A light bar in the left front of a robot's base shows people which way it faces. It fills a round-ended slot of 75.4 × 12.4 mm in a 3 mm moulded fascia, centred 132 mm left of the robot's middle and 161 mm above the floor. The fascia is bowed to a radius of about 1,142 mm in plan, turns into a corner of about 77 mm radius from 156 mm out, and leans back by 1 degree. A self-adhesive LED strip 44 mm long goes behind it, and an antenna on the fascia's inside begins 177.5 mm above the floor. The bar must lie flush, hide the single LEDs and stand wiping and knocks. Yearly need: 2,000.

The face has to continue a bowed, leaning surface, so the lens is moulded to that shape and is handed. Diffusing polycarbonate spreads the light of the LEDs and takes knocks.

The bar is 75 × 12 mm, which leaves 0.2 mm all round in the slot, and it reaches through the 3 mm wall to end flush. Behind the wall a flange 1.3 mm thick stands out 2.5 mm on every side. It sets the depth, gives the adhesive a face and stops the lens from being pushed out forward. Its upper edge is at 169.5 mm, clear of the antenna. The back follows the same bow, so the LED strip lies flat on it.

The model, in CadQuery:

```python
"""Left lens. A bar that stands in its slot, on a flange behind the fascia."""

import math
import cadquery as cq

WALL = 3  # moulded covers
DRAFT = math.tan(math.radians(1))  # on the upright walls of mouldings
HALF_WIDTH, FRONT, REAR = 245, -279, 258
SIDE_BOW, END_BOW, CORNER = 1300, 1150, 85
SHOULDER_Z = 203
TOP_Z = 222
SHOULDER_IN = 9
DIP_Z = 137
LAMP_X, LAMP_Z, LAMP_LONG, LAMP_HIGH = 132, 161, 75, 12


def bowed(half, near, far, side_bow, end_bow, corner, by, z):
    """Four bowed faces and four corners, set in by so much."""
    side = cq.Vector(half - side_bow, 0, 0)
    arcs = []
    for apex, way in ((near, -1), (far, 1)):
        end = cq.Vector(0, apex - way * end_bow, 0)
        a, b, span = side_bow - corner, end_bow - corner, end - side
        along = (a * a - b * b + span.Length**2) / (2 * span.Length)
        across = way * math.sqrt(a * a - along * along)
        centre = side + span.normalized() * along + cq.Vector(-span.y, span.x, 0).normalized() * across
        to_side, to_end = (centre - side).normalized(), (centre - end).normalized()
        arcs.append([centre + n * (corner - by) for n in (to_end, (to_end + to_side).normalized(), to_side)[::-way]])
    right = [*arcs[0], cq.Vector(half - by, 0, 0), *arcs[1]]
    left = [cq.Vector(-p.x, p.y, 0) for p in reversed(right)]
    ring = [*right, cq.Vector(0, far - by, 0), *left, cq.Vector(0, near + by, 0), right[0]]
    ring = [p + cq.Vector(0, 0, z) for p in ring]
    return cq.Wire.assembleEdges([cq.Edge.makeThreePointArc(*ring[k : k + 3]) for k in range(0, 16, 2)])


def plan(by, z):
    return bowed(HALF_WIDTH, FRONT, REAR, SIDE_BOW, END_BOW, CORNER, by, z)


def tub(*levels):
    """The plan through levels (set in by, height)."""
    return cq.Workplane(obj=cq.Solid.makeLoft([plan(*level) for level in levels], True))


def shoulder_wall(t):
    return tub(*((SHOULDER_IN + t + (z - SHOULDER_Z) * DRAFT, z) for z in (DIP_Z - 20 - t, TOP_Z + 5)))


def slot_y(x, z, long, high, y0, y1):
    """A slot with round ends, running through along y."""
    profile = cq.Sketch().rect(long, high).vertices().fillet(high / 2 - 0.01).reset()
    return cq.Workplane("XZ", origin=(x, y0, z)).placeSketch(profile).extrude(y0 - y1)


side = 1

bar = slot_y(side * LAMP_X, LAMP_Z, LAMP_LONG, LAMP_HIGH, -290, -240).intersect(shoulder_wall(0))
flange = slot_y(side * LAMP_X, LAMP_Z, LAMP_LONG + 5, LAMP_HIGH + 5, -290, -240).intersect(shoulder_wall(WALL))
lens = bar.union(flange).cut(shoulder_wall(WALL + 1.3))

result = lens
```
